Please design the cross wall between the drive and battery bays of a driverless forklift; 100 a year. Sizes are in mm from the truck's middle and the floor.

- Side plates: inner faces at ±542.5, up to 600. Above that the wall reaches ±562.5. Bottom 65, top 1,392.
- Rear face: tilt-cylinder lugs at ±312.5, height 1,290, each pushing up to 31 kN. A shelf meets this face at 1,185.
- Front face: oil tank, M8 at -504/-256, heights 775/965. Heat plate, M8 at -215/135/485, heights 878/1,172. Deck, M10 at ±150/±450, height 1,355.
- M5 units: 164 x 84 about (-30, 800); 54 x 104 about (230, 792) and (330, 792); 34 x 114 about (430, 792).
- 10 mm pins: ±536 at 735/1,200; 520 at 260/420.
- Lines cross at height 1,240, centred at -20, 190 and 450, in bundles up to 165, 171 and 75 wide. A 39 mm cable way crosses at (90, 100).

The lugs' push sets the thickness; everything else is a hole pattern. I use one S355 plate, 25 mm thick, laser-cut and welded in, with threads and pin holes finished in a jig.

The lines get windows 60 high, two 180 wide and one 100 wide, with 15 mm corners. Between the second and third stands a pillar 120 wide, with one lug on it. Taken alone, as a cantilever from the windows' lower edge, it sees 31,400 x 80 / 12,500 mm³ = 201 MPa, which S355 bears.

The outline steps out by 20 mm a side at 600, so the wall sits between the side plates below and runs to full width above. The M5 threads are blind, 10 deep, and do not break through to the battery side. Pin holes are 9.97 for a press fit. The deck's holes are 11, for through screws. The cable way is 44, to take a rubber sleeve round the 39 mm passage.

The model, in build123d:

```python
"""Bulkhead. x runs across from the truck's middle, y up from the floor, z from the rear face to the front face."""

from math import radians, tan
from build123d import *

HALF = 562.5
SKIRT_TOP = 600
SIDE_T = 20
INSIDE = HALF - SIDE_T
WALL_T = 25
WALL_LOW = 65
WALL_TOP = 1392
PEG_X = 520
PEG_ZS = (260, 420)
BULKHEAD_WINDOWS = [(-20, 1240, 180, 60), (190, 1240, 180, 60), (450, 1240, 100, 60)]  # x, y, width, height
WINDOW_R = 15
WAY_D = 44
FLANGE_SCREWS = [(x, 1355) for x in (-450, -150, 150, 450)]
PIN_X, PIN_ZS, PIN_SEAT = 536, (735, 1200), 9.97
TANK_X = -380
TANK_Z = 735
TANK_SCREWS = [(TANK_X + x, TANK_Z + z) for x in (-124, 124) for z in (40, 230)]
HEAT_SCREWS = [(x, z) for x in (-215, 135, 485) for z in (878, 1172)]
CONTACTOR = (70, 120, 85)
FUSE = (50, 130, 40)
CHARGE_CONTACTOR_ATS, CHARGE_FUSE_AT = [(330, 792), (230, 792)], (430, 792)
CONVERTER, CONVERTER_AT = (180, 100, 60), (-30, 800)
CHARGE_WAY = (90, 492, 100)
PITCH = {3: 0.5, 4: 0.7, 5: 0.8, 6: 1, 8: 1.25, 10: 1.5, 12: 1.75, 16: 2, 20: 2.5}
CLEAR = {3: 3.4, 4: 4.5, 5: 5.5, 6: 6.6, 8: 9, 10: 11, 12: 13.5, 16: 17.5, 20: 22}
DOWN = (Align.CENTER, Align.CENTER, Align.MAX)
CUT = Mode.SUBTRACT
SIDES = (1, -1)


def on(places, points, z=0, turn=Location()):
    """Points of each place's own sketch, at height z."""
    return [place * Pos(x, y, z) * turn for place in (places if isinstance(places, list) else [places]) for x, y in points]


def mirrored(half):
    return half + [(-x, y) for x, y in reversed(half)]


def grid(w, h, centre=(0, 0)):
    return [(centre[0] + i * w / 2, centre[1] + j * h / 2) for i in (SIDES if w else (0,)) for j in (SIDES if h else (0,))]


def feet(size, centre=(0, 0)):
    """The four screw holes of a flanged unit."""
    return grid(size[0] - 16, size[1] - 16, centre)


def holes(d, points):
    with Locations(*points):
        Circle(d / 2, mode=CUT)


def windows(rows, r=WINDOW_R):
    for x, y, w, h in rows:
        with Locations((x, y)):
            RectangleRounded(w, h, r, mode=CUT)


def blind(d, depth, places):
    """Holes that end in the drill's point."""
    with Locations(*places):
        Cylinder(d / 2, depth, align=DOWN, mode=CUT)
        with Locations((0, 0, -depth)):
            Cone(0, d / 2, d / 2 * tan(radians(31)), align=DOWN, mode=CUT)


def tapped(d, depth, places):
    """Blind threads, with the tap drill's hole under them."""
    with Locations(*places):
        Cylinder(d / 2, depth, align=DOWN, mode=CUT)
    blind(d - PITCH[d], depth + 3 * PITCH[d], places)


BULKHEAD_SCREWS = feet(CONVERTER, CONVERTER_AT) + feet(FUSE, CHARGE_FUSE_AT) + [p for spot in CHARGE_CONTACTOR_ATS for p in feet(CONTACTOR, spot)]
PEGS = [(PEG_X, z) for z in PEG_ZS]

with BuildPart() as plate:
    with BuildSketch():
        Polygon(*mirrored([(INSIDE, WALL_LOW), (INSIDE, SKIRT_TOP), (HALF, SKIRT_TOP), (HALF, WALL_TOP)]), align=None)
        windows(BULKHEAD_WINDOWS)
        holes(CLEAR[10], FLANGE_SCREWS)
        holes(8, HEAT_SCREWS + TANK_SCREWS)
        holes(PIN_SEAT, [(s * PIN_X, z) for s in SIDES for z in PIN_ZS] + PEGS)
        holes(WAY_D, [CHARGE_WAY[::2]])
    extrude(amount=WALL_T)
    tapped(5, 10, on(Location(), BULKHEAD_SCREWS, WALL_T))

result = plate.part
```
